The far edge of a seeding table's deck is held down by only four bolts, and the 1.5 mm steel sheet must not lift or buckle between them. This part spreads their clamping along the edge. Trays don't run against it.

Requirements:
- Deck 1,180 mm long; datum is its far edge and the middle of its length.
- M6 bolts with 18 mm washers, 11.5 mm in from the edge, at 133 and 498 mm either side of the middle.
- A cabinet stands 1 mm behind the edge: no overhang.
- Free width 40 mm in from the edge.
- Wet compost and water get onto it, and it is wiped clean.
- 20 a year.

Nothing runs against this edge, so it needs no upright leg. A flat bar of 25 x 2 aluminium does the job, sawn to the deck's length and drilled. It wipes clean, and it stands the wet uncoated.

The width comes from the washers. With the holes 11.5 mm from the outer edge, an 18 mm washer has 2.5 mm of strip outside it and 4.5 mm inside. The bar ends flush with the deck, clear of the cabinet.

On thickness, bending stiffness goes with E times t cubed: 70 x 2³ = 560 for the strip against 210 x 1.5³ = 709 for the steel under it. The strip adds nearly 80% along its own width, which helps most in the 365 mm gaps between bolts. The holes are 7 mm for M6. There are only the four that take bolts, and the washers cover them. A spare hole between bolts would lie over unbroken deck, as a pocket 7 mm wide and 2 mm deep that holds wet compost and can't be wiped clean.

The model, in CadQuery:

```python
"""Edge strip. The origin is the middle of its underside, 12.5 mm in from the deck's far edge; y points toward that edge."""

import cadquery as cq

TABLE_L, SPAN = 1180, 486
HALF = SPAN / 2
TUBE = 25
RAIL_Y = HALF - TUBE / 2
DECK_W = 484
GUIDE_T = 2
STRIP_W = 25
END_BOLT_X = 498
INNER_BOLT_X = 133
FAR_BOLTS = [(s * x, RAIL_Y) for x in (END_BOLT_X, INNER_BOLT_X) for s in (-1, 1)]
DECK_BOLT_HOLE = 7

STRIP_Y = (DECK_W - STRIP_W) / 2
STRIP_HOLES = [(x, y - STRIP_Y) for x, y in FAR_BOLTS]

result = (
    cq.Workplane("XY")
    .box(TABLE_L, STRIP_W, GUIDE_T, centered=(True, True, False))
    .faces(">Z")
    .workplane(origin=(0, 0, GUIDE_T))
    .pushPoints(STRIP_HOLES)
    .hole(DECK_BOLT_HOLE)
)
```
